Up to 90 A must pass through a vacuum chamber's baseplate to an electrode. Design the conductor. Heights are from the baseplate's top; vacuum and metal vapour are above, air below.

It runs through a PEEK insulator with an 8.1 bore that ends at 42. In that end is a recess, 13 across and 1.55 deep, with an 8 × 2 O-ring that the conductor has to press flat. On top, at 50, sits an 11 mm steel socket with an M6 thread 10 deep.

Below, from -32 to -40, a bush that cannot turn has an 8.2 bore with a flat 3.1 from its axis. Under it follow a disc spring, an M8 nut, a cable lug with an 8.4 hole and a second M8 nut, which ends at -57. The spring pulls the conductor down with 1 kN. Keep the pressure on the PEEK under 20 MPa, or it will creep.

Each machine has four, so 400 a year.

Heat is the first concern, because the stem sits inside plastic. A copper rod of 8 mm, 118 mm long, has about 0.000041 Ω, so 90 A makes 90² × 0.000041 = 0.33 W. The same rod in stainless steel would make about 14 W. I turn it from copper and plate it with nickel, so that its contact faces do not tarnish.

A head at 42 presses the O-ring and rests on the PEEK around the recess. At 15.8 mm across it has π/4 × (15.8² − 13²) = 63 mm² there, so the spring's 1 kN gives 16 MPa. The 8 mm stud on top is shorter than the socket's thread, so the faces meet first.

The lower end is threaded M8 for the nuts. A flat 3 mm from the axis runs from the foot to just above the bush. It keeps the stem, and the electrode on it, from turning while the lug is tightened.

The part in FreeCAD (millimetres):

```python
"""Leadthrough stem."""

import FreeCAD as App
import Part
from FreeCAD import Vector

PITCH = 1  # M6
GLAND_END = -34
STUD = 8
STEM_FLAT = 3
KEYWAY_DEPTH = 2
INSULATOR_TOP = 42
STEM_TOP = 50
STEM_END = -60


def turned(points):
    """Revolves a closed (r, z) profile about z."""
    corners = [Vector(r, 0, z) for r, z in points]
    face = Part.Face(Part.makePolygon(corners + corners[:1]))
    return face.revolve(Vector(0, 0, 0), Vector(0, 0, 1), 360)


tip = STEM_TOP + STUD
relief = 6 / 2 - 0.7 * PITCH
chamfer = 0.6 * PITCH

stem = turned([
    (0, STEM_END),
    (4 - 0.75, STEM_END),  # M8
    (4, STEM_END + 0.75),
    (4, INSULATOR_TOP),
    (7.9, INSULATOR_TOP),
    (7.9, STEM_TOP),
    # The relief and the chamfer of an outside thread
    (relief, STEM_TOP),
    (relief, STEM_TOP + 2 * PITCH),
    (3, STEM_TOP + 2 * PITCH),
    (3, tip - chamfer),
    (3 - chamfer, tip),
    (0, tip),
])

flat_top = GLAND_END + KEYWAY_DEPTH + 1
flat = Part.makeBox(8 - STEM_FLAT, 8, flat_top - STEM_END, Vector(STEM_FLAT, -4, STEM_END))

result = stem.cut(flat)
Part.show(result)
```
